- Connects a shaft end to a universal joint in a shuttle's travel drive.
- Shaft: 34.96 in diameter and 58 long from its shoulder, which is the datum. Its key is 10 × 8 × 45, centred at 29, and stands 3 mm out of the shaft.
- Joint: standard 90 mm flange, 7 thick, with its face at 60. It has a 47 mm recess 2.5 deep, and four M8 × 16 screws come through it on a 74.5 mm circle.
- It must slide on at assembly and then be held along the shaft.
- Torque 65 Nm in normal running, 194 Nm at worst, reversing, at 153 rpm.
- A cable passes nearby, so nothing may stick out of the rotating surface.
- 160 a year.

The joint runs only as true as its pilot, so bore, pilot and flange face are turned in one chucking. The material is C45: at 194 Nm the key pushes with 11 kN on about 3 × 35 mm, or 105 MPa.

The flange copies the joint's: 90 in diameter and 10 thick, with four M8 threads right through, of which the screws use 9 mm. The pilot is 46.96 and 2 long, so it doesn't bottom in the 2.5 mm recess. The bore runs 62 deep, past the shaft's end at 58, so the shaft can't touch the joint.

An M8 set screw at 25 presses on the key and holds the hub along the shaft. The key's top is 20.5 from the axis, so a boss of 58 diameter hides an 8 mm screw completely. The keyway is broached and the hub blackened.

The model, in build123d:

```python
"""Flange hub."""

import math
from build123d import *

KEY = {25: (8, 7, 4, 3.3), 35: (10, 8, 5, 3.3), 40: (12, 8, 5, 3.3)}  # DIN 6885: width, height, depth in shaft and in hub
SLIP = 0.04  # play of a shaft in its hub
LEAD_IN = 1
BED_W = 940
BED_Z = 230
BEAM_H = 145
BEAM_T = 5
WEB_Y = BED_W / 2
BEAM_TOP = BED_Z + BEAM_H
INNER_Y = WEB_Y - BEAM_T
ROLLER_Z = BED_Z + 116
SKID_TRACK = 800
TREAD_D, TREAD_W, CORE_D = 125, 60, 110
TREAD_Y = SKID_TRACK / 2
SHAFT_D = 30
SHAFT_FLATS = 24
SHIM = (13, SHAFT_FLATS, 1)
SHAFT_END = INNER_Y - SHIM[2]
BEARING_GRIP = 0.02
TREAD_GRIP = 0.1
TUBE_D, TUBE_WALL, TUBE_L = 42.4, 4, 816
SEAT_D, SEAT_L, SEAT_GRIP = 42, 44, 0.06
BEARING_D = 62
BEARING_SEAT = 15
SPIGOT_D, PILOT_D, PILOT_L = 75, 50, 4
DISC_D = 154
DISC_T = 6
DISC_RIM = 4
PULLEY_D = 85.2
PULLEY_BORE = 44
LANE_W = 32
SIDE_DISC_T = 3
LANE_ZS = (0, LANE_W + SIDE_DISC_T)
MOTOR_SHAFT_D = 25
GUARD_T = 2
GUARD_TOP = ROLLER_Z + 53
POST_D = 14
POST_H = GUARD_TOP - GUARD_T - BEAM_TOP
ENTRY_D = 80
ENTRY_H = 32
ENTRY_Z = GUARD_TOP + 4
ENTRY_PIN_D = 20
ENTRY_T = 8
ENTRY_PILOT_D = 12
AXLE_D = 40
AXLE_END = 110
PILLOW_X = 75
INSERT_BACK = 19
WHEEL_END, SLEEVE_D = TREAD_W / 2 + 1, 46
STUB_D = 35
STUB_L = 58
AXLE_SHOULDER = 140
HUB_D, HUB_L, HUB_FLANGE_T, HUB_SET_Z = 58, 60, 10, 25
CARDAN_D = 90
CARDAN_PCD = 74.5
CARDAN_PILOT = 47
X = Vector(1, 0, 0)
Z = Vector(0, 0, 1)
ON_BASE = (Align.CENTER, Align.CENTER, Align.MIN)


def outside(d, z0, z1, edge=LEAD_IN):
    """Radius and height along a chamfered diameter."""
    return [(d / 2 - edge, z0), (d / 2, z0 + edge), (d / 2, z1 - edge), (d / 2 - edge, z1)]


def inside(d, z0, z1, edge=LEAD_IN):
    """Radius and height along a bore with a lead-in at each mouth."""
    return [(d / 2 + edge, z0), (d / 2, z0 + edge), (d / 2, z1 - edge), (d / 2 + edge, z1)]


def hub_bore(z0):
    """Bore of a conveyor roller's hub, not of this one: tube socket, shaft way and bearing seat."""
    socket, mouth = TUBE_L / 2 - TREAD_Y, TREAD_W / 2 + DISC_T
    return [*inside(SEAT_D, z0, 0)[:2], (SEAT_D / 2, socket), (18, socket), (18, BEARING_SEAT - 3), (27, BEARING_SEAT - 3), (27, BEARING_SEAT), ((BEARING_D - BEARING_GRIP) / 2, BEARING_SEAT),
            *inside(BEARING_D - BEARING_GRIP, 0, mouth, 0.8)[2:]]


def hub_outside(pilot_d, pilot_l):
    half = TREAD_W / 2
    return [*outside(pilot_d, -half - pilot_l, 0, 0.5)[:2], (pilot_d / 2, -half), *outside(CORE_D, -half, half, 0.5), (SPIGOT_D / 2 - 0.05, half), *outside(SPIGOT_D - 0.1, 0, half + DISC_T, 0.5)[2:]]


COLLAR_H = ENTRY_Z - BEAM_TOP - ENTRY_T
TUBE_END = [(TUBE_D / 2, TUBE_L / 2 - SEAT_L - 1), ((SEAT_D + SEAT_GRIP) / 2, TUBE_L / 2 - SEAT_L), ((SEAT_D + SEAT_GRIP) / 2, TUBE_L / 2 - 2), (SEAT_D / 2 - 0.25, TUBE_L / 2)]
SLEEVE_L = PILLOW_X - INSERT_BACK - WHEEL_END
PROFILE = {  # outside and inside of each turned piece
    "drive hub": (hub_outside(PILOT_D - 0.1, PILOT_L), hub_bore(-TREAD_W / 2 - PILOT_L)),
    "guide hub": (hub_outside(SPIGOT_D - 0.1, DISC_T), hub_bore(-TREAD_W / 2 - DISC_T)),
    "flange disc": ([(DISC_D / 2, 0), (DISC_D / 2, DISC_RIM), (TREAD_D / 2, DISC_T)], [(SPIGOT_D / 2 + 0.15, 0), *inside(SPIGOT_D + 0.3, 0, DISC_T)[2:]]),
    "steel tread": (outside(TREAD_D, -TREAD_W / 2, TREAD_W / 2), inside(CORE_D - TREAD_GRIP, -TREAD_W / 2, TREAD_W / 2)),
    "roller shaft": (outside(SHAFT_D - SLIP, -SHAFT_END, SHAFT_END, 0.4), []),
    "roller tube": ([*[(r, -z) for r, z in TUBE_END[::-1]], *TUBE_END], [(TUBE_D / 2 - TUBE_WALL, s * TUBE_L / 2) for s in (-1, 1)]),
    "roller pulley": ([*outside(PULLEY_D, 0, LANE_W, 0.5), (PILOT_D / 2 - 0.05, LANE_W), *outside(PILOT_D - 0.1, 0, LANE_ZS[1] + PILOT_L, 0.5)[2:]],
                      [*inside(PILOT_D, 0, 0, 0.5)[:2], (PILOT_D / 2, PILOT_L + 1), (PULLEY_BORE / 2, PILOT_L + 1), *inside(PULLEY_BORE, 0, LANE_ZS[1] + PILOT_L, 0.5)[2:]]),
    "motor pulley": (outside(PULLEY_D, 0, LANE_W, 0.5), inside(MOTOR_SHAFT_D, 0, LANE_W, 0.5)),
    "wheel core": ([*outside(60, -WHEEL_END, 0, 0.5)[:2], (30, -TREAD_W / 2), *outside(CORE_D, -TREAD_W / 2, TREAD_W / 2, 0.5), (30, TREAD_W / 2), *outside(60, 0, WHEEL_END, 0.5)[2:]], inside(AXLE_D, -WHEEL_END, WHEEL_END)),
    "wheel sleeve": (outside(SLEEVE_D, 0, SLEEVE_L, 0.5), inside(AXLE_D + 0.2, 0, SLEEVE_L, 0.5)),
    "idle axle": (outside(AXLE_D - SLIP, -AXLE_END, AXLE_END), []),
    "driven axle": ([*outside(AXLE_D - SLIP, -AXLE_END, AXLE_SHOULDER, 0.5), ((STUB_D - SLIP) / 2, AXLE_SHOULDER), *outside(STUB_D - SLIP, 0, AXLE_SHOULDER + STUB_L)[2:]], []),
    "flange hub": ([*outside(HUB_D, 0, 0)[:2], (HUB_D / 2, HUB_L - HUB_FLANGE_T), *outside(CARDAN_D, HUB_L - HUB_FLANGE_T, HUB_L), ((CARDAN_PILOT - SLIP) / 2, HUB_L), *outside(CARDAN_PILOT - SLIP, 0, HUB_L + 2, 0.5)[2:]], inside(STUB_D, 0, HUB_L + 2, 0.6)),
    "guard post": (outside(POST_D, 0, POST_H, 0.5), []),
    "entry post": ([*outside(ENTRY_PILOT_D - 0.2, -7, 0, 0.5)[:2], (ENTRY_PILOT_D / 2 - 0.1, 0), *outside(28, 0, COLLAR_H, 0.5), (ENTRY_PIN_D / 2 - 0.15, COLLAR_H), *outside(ENTRY_PIN_D - 0.3, 0, COLLAR_H + ENTRY_H + 0.5)[2:]], []),
    "entry roller": ([*outside(ENTRY_D, 0, 0, 2)[:2], *outside(ENTRY_D, 0, ENTRY_H, 5)[2:]], inside(ENTRY_PIN_D, 0, ENTRY_H)),
}


def turn(outer, inner=()):
    """Revolves the half section between two profiles about Z."""
    back = list(inner)[::-1] or [(0, outer[-1][1]), (0, outer[0][1])]
    with BuildSketch(Plane.XZ) as half:
        Polygon(*outer, *back, align=None)
    revolve(half.sketch, Axis.Z)


def rods(points, way, d, length, mode=Mode.ADD):
    with Locations(*[Plane(p, z_dir=way) for p in points]):
        Cylinder(d / 2, length, align=ON_BASE, mode=mode)


def holes(points, way, d, depth):
    if points:
        rods(points, way, d, depth, Mode.SUBTRACT)


def block(xs, ys, zs, mode=Mode.ADD):
    with Locations((sum(xs) / 2, sum(ys) / 2, sum(zs) / 2)):
        Box(abs(xs[1] - xs[0]), abs(ys[1] - ys[0]), abs(zs[1] - zs[0]), mode=mode)


def about(size, middle=0):
    return middle - size / 2, middle + size / 2


def keyway(d, zs):
    block((0, d / 2 + KEY[d][3]), about(KEY[d][0]), zs, Mode.SUBTRACT)


def circle_of(pcd, count, z=0, first=45):
    return [(pcd / 2 * math.cos(a), pcd / 2 * math.sin(a), z) for a in (math.radians(first + 360 * k / count) for k in range(count))]


with BuildPart() as hub:
    turn(*PROFILE["flange hub"])
    keyway(STUB_D, (0, HUB_L + 2))
    holes(circle_of(CARDAN_PCD, 4, HUB_L), -Z, 8, HUB_FLANGE_T)
    holes([(0, 0, HUB_SET_Z)], X, 8, HUB_D / 2)

result = hub.part
```
